- Floor of a small rover's upper bay; carries battery and sensors. 600 a year, used dry.
- Datum: x rearward from the front axle, y to the right, mm.
- 20 mm square posts with M5 screws. Below: (-24, ±72), (254, ±91), (111.5, -77). Above: (-11.5, ±98), (342, ±101), 39 N each.
- Rear-axle housing below: M3 at (257, ±21), under the battery.
- Battery cover, 146 x 152 at x 266: M4 at x 206.5 and 330.5, y ±83.5.
- Lidar: M3, 42 square, at (72, 0). Its adapter: M2 at (72 ±7, -50 ±9).
- Camera hinge: M3 at x -4.5 and 6, y ±31.5.
- Switch, 22 mm, at (277.5, -89.5); socket, 12 mm, at (277.5, 89.5).
- A control board below, at (151, -28.5), must be seen and reached.
- Tyres swing in to y ±104 at x 68, and ±124 at the rear.
- Users bolt on M3 and M5 gear; leads pass through.

Nearly everything this piece does is a hole in the right place, so it is laser-cut from 2 mm 6061-T6 sheet and clear anodised. It is 386.5 mm long and 238 mm wide, and narrows to 176 mm where the front tyres swing in.

The upper rear posts stand 88 mm behind the lower ones. Their 2 x 39 N bend the plate by 6.9 N m; across about 206 mm of net width that is 50 MPa. If the front posts alone had to hold it, 5.4 N m would reach the window's rear edge, where 55 mm of width is left beside a lead slot: 147 MPa, which 2 mm still bears.

A window of 87 x 108 mm opens over the control board. Its two rear corners, next to the battery, have 8 mm radii, because there the bending passes into two strips only 34 mm wide, one of them slotted. The two housing screws lie under the battery, so their holes are countersunk: the sink is 1.7 mm deep and stays within the sheet. Round holes and slots let leads through, and rows of 3.4 and 5.5 mm holes are meant for the users' gear. The deck above has the same pattern; here the battery covers many of these holes, among them three of the four round ones for leads.

The users' M3 holes are 3.4 mm, like the deck's other M3 holes: an M3 screw measures up to 2.98 mm, and laser cutting can stray by 0.1 mm, so a 3 mm hole could come out 0.08 mm too small. The deck above needs 3.4 mm as well, which is asked of its designer.

The model, in build123d:

```python
"""Middle deck."""

from build123d import *

SIDES = (-1, 1)
CLEAR = {2: 2.4, 2.5: 2.9, 3: 3.4, 4: 4.5, 5: 5.5}  # clearance holes, ISO 273 medium
SINK_M3 = 6.72
DECK_T = 2
DECK_FRONT, DECK_L, DECK_HALF, WAIST_HALF = -34, 386.5, 119, 88
DECK_REAR = DECK_FRONT + DECK_L
DECK_FORE_EDGE = [(DECK_FRONT, 90), (-12, DECK_HALF), (33, DECK_HALF), (60, WAIST_HALF), (226, WAIST_HALF)]
DECK_EDGE = DECK_FORE_EDGE + [(268, DECK_HALF), (345, DECK_HALF), (DECK_REAR, 111)]
DECK_CORNER = 1.5
WINDOW_X, WINDOW = 151, (87, 108)
WINDOW_BLEND = 8  # the middle deck's two corners at the battery, where the payload bends it most
UPPER_POSTS = [(x, s * y) for x, y in ((-11.5, 98), (342, 101)) for s in SIDES]
EAR_SCREW = (257, 21)  # in the middle deck this pair is countersunk, and holds the pendulum housing
PAIRS_M5 = [(-24, 72), (25, 99.5), (66, 77), (111.5, 77), (161.5, 77), (254, 91), (277, 109), (311.5, 109), (311.5, 44), (335.5, 49)]
SINGLES_M5 = [(-24, 0), (-8.5, 0)]
PAIRS_M3 = [(0.5, 35), (31, 24.5), (35.5, 28.5), (38, 19.5), (44, 35), (46, 48), (70, 35), (79, 14), (102.5, 24), (205, 28), (209, 54),
            (214, 29), (215, 21), (228, 35.5), (233, 70), (235, 21), (236.5, 29), EAR_SCREW, (275, 20), (311.5, 102), (346.5, 12)]
SINGLES_M3 = [(-2, 0), (54, 0), (94, 0), (100, 35), (92, -40), (126.5, -60), (164.5, -60), (203, 0), (207.5, 14.5), (221, 14.5), (207.5, -4),
              (219, -4), (237, 38.5), (247, 41.5), (247, 65.5), (225, 59), (235, 79), (247, -73), (263.5, 0), (293, 65.5), (293, 41.5),
              (321, 79), (322.5, 38.5), (321, 21), (322.5, -19)]
CABLE_HOLES = [(69.5, 0, 22), (234.5, 0, 22), (277, 0, 12), (303, -4, 22)]
LEAD_SLOT, DECK_SLOT = (187, -70.5), (28, 13)
REAR_SLOTS = [(307, s * 87.5) for s in SIDES]
BATTERY_X = 266
HOOD_FEET = [(x, s * 83.5) for x in (-59.5, 64.5) for s in SIDES]
HINGE_SCREWS = [(x, s * 31.5) for x in (-4.5, 6) for s in SIDES]
LIDAR_X = 72
LIDAR_HOLES = [(a * 21, b * 21) for a in SIDES for b in SIDES]
ADAPTER, ADAPTER_HOLES = (72, -50), [(a * 7, b * 9) for a in SIDES for b in SIDES]
BUTTON_AT, BUTTON_D, SOCKET_AT, SOCKET_D = (277.5, -89.5), 22, (277.5, 89.5), 12


def both(points):
    """The points and their mirror images about the centre line."""
    return [(x, s * y) for x, y in points for s in SIDES]


def about(origin, points):
    return [(origin[0] + x, origin[1] + y) for x, y in points]


def holes(points, d):
    """A sketch of round holes."""
    with BuildSketch() as sketch:
        with Locations(*points):
            Circle(d / 2)
    return sketch.sketch


def plate(edge, corner):
    """A sketch of a plate with rounded corners."""
    with BuildSketch() as sketch:
        Polygon(*edge, align=None)
        fillet(sketch.vertices(), corner)
    return sketch.sketch


def mirrored(half):
    return [(x, -y) for x, y in half] + half[::-1]


def payload_deck(rear_corner=DECK_CORNER):
    """The outline, window and holes that this deck shares with the one above it."""
    with BuildSketch() as window:
        with Locations((WINDOW_X, 0)):
            Rectangle(*WINDOW)
        fillet(window.vertices().group_by(Axis.X)[0], DECK_CORNER)
        fillet(window.vertices().group_by(Axis.X)[-1], rear_corner)
    with BuildSketch() as deck:
        add(plate(mirrored(DECK_EDGE), DECK_CORNER))
        add(window.sketch, mode=Mode.SUBTRACT)
        add(holes(UPPER_POSTS + both(PAIRS_M5) + SINGLES_M5, CLEAR[5]), mode=Mode.SUBTRACT)
        add(holes(both(PAIRS_M3) + SINGLES_M3, CLEAR[3]), mode=Mode.SUBTRACT)
        add(holes(HINGE_SCREWS + about((LIDAR_X, 0), LIDAR_HOLES), CLEAR[3]), mode=Mode.SUBTRACT)
        add(holes(both(about(ADAPTER, ADAPTER_HOLES)), CLEAR[2]), mode=Mode.SUBTRACT)
        for x, y, d in CABLE_HOLES:
            add(holes([(x, y)], d), mode=Mode.SUBTRACT)
    return deck.sketch


with BuildPart() as deck:
    with BuildSketch():
        add(payload_deck(WINDOW_BLEND))
        with Locations(LEAD_SLOT, *REAR_SLOTS):
            SlotOverall(*DECK_SLOT, mode=Mode.SUBTRACT)
        add(holes(about((BATTERY_X, 0), HOOD_FEET), CLEAR[4]), mode=Mode.SUBTRACT)
        add(holes([BUTTON_AT], BUTTON_D + 0.3), mode=Mode.SUBTRACT)
        add(holes([SOCKET_AT], SOCKET_D + 0.3), mode=Mode.SUBTRACT)
    extrude(amount=DECK_T)
    with Locations(*[(x, y, DECK_T) for x, y in both([EAR_SCREW])]):
        CounterSinkHole(CLEAR[3] / 2, SINK_M3 / 2, counter_sink_angle=90)

result = deck.part
```
